This fixed ring passes oil for hydraulic jaws from hoses into a turning 10 mm shaft; we need 300 a year. Heights start at its lower face. The shaft's two oil holes, 1.2 mm wide, pass at 5.55 and 9.05 mm. M3 hose nipples point out 8.5 mm up, at 155° for the lower hole and 205° for the upper. A bush, 14 mm outside with a 16 mm flange, is pressed in from below, up to 2.5 mm; a 1 mm O-ring surrounds its flange. The top face, 12 mm up, closes a 22.5 mm chamber in a 34 mm ring. M2.5 ties come down at 14.7 mm radius: at 0°, 120° and 240° into 5 mm square nuts, at 60°, 180° and 300° only 3 mm deep. Dowels of 2 mm enter 1.75 mm at (0, ±14.7) and (−9.2, ±2.05). The swivel sees 3.5 MPa, the chamber 4.5; leakage must escape outside.

Three O-rings round the shaft separate the two oil levels from each other and from both ends. Their grooves sit 3.8, 7.3 and 10.8 mm up, with a plain oil groove in each gap, level with the shaft's holes. The bush seat, the 10.15 mm bore and all five grooves are cut in one chucking from 303 bar, so the seals are squeezed evenly.

Both nipples sit at one height, so slanted 1.2 mm drillings lead from them, one down and one up, to their grooves. A 1.5 mm hole, 3 mm up, opens just above the bush and drains whatever passes the lowest seal.

Three windows, 5.8 mm wide and open at the bottom, keep the square nuts from turning. The other three ties get 4 mm of thread. The top face has an O-ring groove outside the chamber's bore and is ground last, because it seals against the ring above.

CAD program (FreeCAD, mm):

```python
"""Swivel ring."""

import FreeCAD as App
import Part
from FreeCAD import Vector
from math import atan2, cos, degrees, hypot, radians, sin, tan

PITCH = {1.6: 0.35, 2: 0.4, 2.5: 0.45, 3: 0.5, 4: 0.7}
TAP_DRILL = {1.6: 1.25, 2: 1.6, 2.5: 2.05, 3: 2.5, 4: 3.3}
DRILL_POINT = 140
EDGE = 0.3
RING_D = 34
SWIVEL_H = 12
TIE_R = 14.7
TIE_HOLE_D = 2.7
NOTCH_H = 4
LONG_TIES = range(0, 360, 120)
SHORT_TIES = range(60, 360, 120)
SHORT_TIE_DEPTH, NUT_WINDOW_W, NUT_WINDOW_BACK, NUT_WINDOW_R = 4, 5.8, 11.8, 1.2  # the windows keep the long ties' square nuts from turning
PORT_ANGLES, PORT_SEAT_R, PORT_SEAT_D, PORT_THREAD, PORT_DEPTH = (155, 205), 16.5, 6, 3.6, 4.5
SWIVEL_PORT_Z = 8.5
WEEP_ANGLE, WEEP_Z, WEEP_D, WEEP_END_R = 202, 3, 1.5, 6.8
SHAFT_D = 10
LAND_GAP = 0.15
LOWER_BUSH_D = 14
LOWER_FLANGE_D = 16
LOWER_SEAT_DEPTH = 2.7
WIPER_DEPTH = 0.55  # an O-ring round the lower bush's flange keeps grit out
GROOVE_W = 1.3
GROOVE_DEPTH = 0.8
FIRST_SEAL_Z = 3.8
SEAL_PITCH = 3.5
SEAL_GROOVES = [FIRST_SEAL_Z + k * SEAL_PITCH for k in range(3)]
OIL_GROOVES = [z + SEAL_PITCH / 2 for z in SEAL_GROOVES[:2]]
FEED_D, FEED_CROSS_R, FEED_END_R = 1.2, 14.5, 5.7
FACE_GROOVE = (23.5, 26)
DOWEL_D = 2
DOWEL_DEPTH = 2.1
RING_DOWELS, BARRIER_DOWELS = [(0, way * TIE_R) for way in (1, -1)], [(9.2, way * 2.05) for way in (1, -1)]


def polar(r, angle):
    return r * cos(radians(angle)), r * sin(radians(angle))


def turned(corners):
    """A turned piece from the corners (r, z) of its half section."""
    points = [Vector(r, 0, z) for r, z in corners]
    face = Part.Face(Part.makePolygon(points + points[:1]))
    return face.revolve(Vector(0, 0, 0), Vector(0, 0, 1), 360)


def drilled(d, depth):
    """A blind hole down from the origin, with the drill's point."""
    point = d / 2 / tan(radians(DRILL_POINT / 2))
    return turned([(0, 0), (0, -depth - point), (d / 2, -depth), (d / 2, 0)])


def drill_depth(size, depth):
    return depth + 2 * PITCH[size]


def tapped(size, depth):
    """A blind tapped hole down from the origin."""
    hole = drilled(TAP_DRILL[size], drill_depth(size, depth))
    thread = Part.makeCylinder(size / 2, depth, Vector(0, 0, -depth))
    return hole.fuse(thread).removeSplitter()


def oil_port(depth=PORT_DEPTH, seat_d=PORT_SEAT_D):
    """An M3 port under a spot face at the origin."""
    port = drilled(TAP_DRILL[3], depth)
    thread = Part.makeCylinder(3 / 2, PORT_THREAD, Vector(0, 0, -PORT_THREAD))
    seat = Part.makeCylinder(seat_d / 2, 3)
    return port.multiFuse([thread, seat]).removeSplitter()


def radial(angle, r, z, x=0):
    """A place r out from an upright axis through (x, 0), its z pointing outward."""
    turn = App.Rotation(Vector(0, 0, 1), angle) * App.Rotation(Vector(0, 1, 0), 90)
    return App.Placement(Vector(x, 0, 0) + Vector(*polar(r, angle), z), turn)


def groove(r, z, depth, width=GROOVE_W):
    """Corners of a groove in a half section, rising in z; depth is + outward."""
    return [(r, z - width / 2), (r + depth, z - width / 2), (r + depth, z + width / 2), (r, z + width / 2)]


def sleeve(bore, d, length):
    return Part.makeCylinder(d / 2, length).cut(Part.makeCylinder(bore / 2, length))


def nut_windows(angles):
    window = Part.makeBox(RING_D - 2 * NUT_WINDOW_BACK, NUT_WINDOW_W, NOTCH_H,
                          Vector(NUT_WINDOW_BACK, -NUT_WINDOW_W / 2, 0))
    upright = [e for e in window.Edges if e.BoundBox.ZLength > NOTCH_H / 2]
    window = window.makeFillet(NUT_WINDOW_R, upright)
    return [window.rotated(Vector(0, 0, 0), Vector(0, 0, 1), angle) for angle in angles]


RING_R = RING_D / 2
SHAFT_R = SHAFT_D / 2
BORE_EDGE = 0.15


def ring_outside(height):
    return [(RING_R - EDGE, 0), (RING_R, EDGE), (RING_R, height - EDGE), (RING_R - EDGE, height)]


def chamber_face():
    """What the ring loses in its top face, drawn here at z = 0: the O-ring's groove and the dowels' holes."""
    cuts = [sleeve(*FACE_GROOVE, GROOVE_DEPTH).translated(Vector(0, 0, -GROOVE_DEPTH))]
    for x, y in [*RING_DOWELS, *[(-x, y) for x, y in BARRIER_DOWELS]]:
        cuts.append(drilled(DOWEL_D, DOWEL_DEPTH).translated(Vector(x, y, 0)))
    return cuts


LAND_R, GROOVE_R, WIPER_R = SHAFT_R + LAND_GAP / 2, SHAFT_R + GROOVE_DEPTH, LOWER_FLANGE_D / 2 + GROOVE_W
SWIVEL_SEAT = [(WIPER_R, 0), (WIPER_R, WIPER_DEPTH), (LOWER_BUSH_D / 2 + BORE_EDGE, WIPER_DEPTH), (LOWER_BUSH_D / 2, WIPER_DEPTH + BORE_EDGE),
               (LOWER_BUSH_D / 2, LOWER_SEAT_DEPTH), (LAND_R, LOWER_SEAT_DEPTH)]
FEED_RUN = FEED_CROSS_R - FEED_END_R
FEEDS = [(radial(a, FEED_CROSS_R, SWIVEL_PORT_Z)
          * App.Placement(Vector(0, 0, 0), App.Rotation(Vector(0, 1, 0), degrees(atan2(z - SWIVEL_PORT_Z, FEED_RUN)))),
          hypot(z - SWIVEL_PORT_Z, FEED_RUN))
         for a, z in zip(PORT_ANGLES, OIL_GROOVES)]

grooves = sorted([(z, GROOVE_W) for z in SEAL_GROOVES] + [(z, FEED_D) for z in OIL_GROOVES])
bore = [*SWIVEL_SEAT, *[c for z, width in grooves for c in groove(LAND_R, z, GROOVE_R - LAND_R, width)], (LAND_R, SWIVEL_H)]
ring = turned(ring_outside(SWIVEL_H) + bore[::-1])
for window in nut_windows(LONG_TIES):
    ring = ring.cut(window)
for a in LONG_TIES:
    ring = ring.cut(Part.makeCylinder(TIE_HOLE_D / 2, SWIVEL_H, Vector(*polar(TIE_R, a), 0)))
for a in SHORT_TIES:
    ring = ring.cut(tapped(2.5, SHORT_TIE_DEPTH).translated(Vector(*polar(TIE_R, a), SWIVEL_H)))
for a in PORT_ANGLES:
    ring = ring.cut(oil_port().transformed(radial(a, PORT_SEAT_R, SWIVEL_PORT_Z).toMatrix()))
for place, length in FEEDS:
    ring = ring.cut(drilled(FEED_D, length).transformed(place.toMatrix()))
weep = drilled(WEEP_D, RING_R - WEEP_END_R)
ring = ring.cut(weep.transformed(radial(WEEP_ANGLE, RING_R, WEEP_Z).toMatrix()))  # drains what passes the lowest seal
for piece in chamber_face():
    ring = ring.cut(piece.translated(Vector(0, 0, SWIVEL_H)))

result = ring.removeSplitter()
Part.show(result)
```
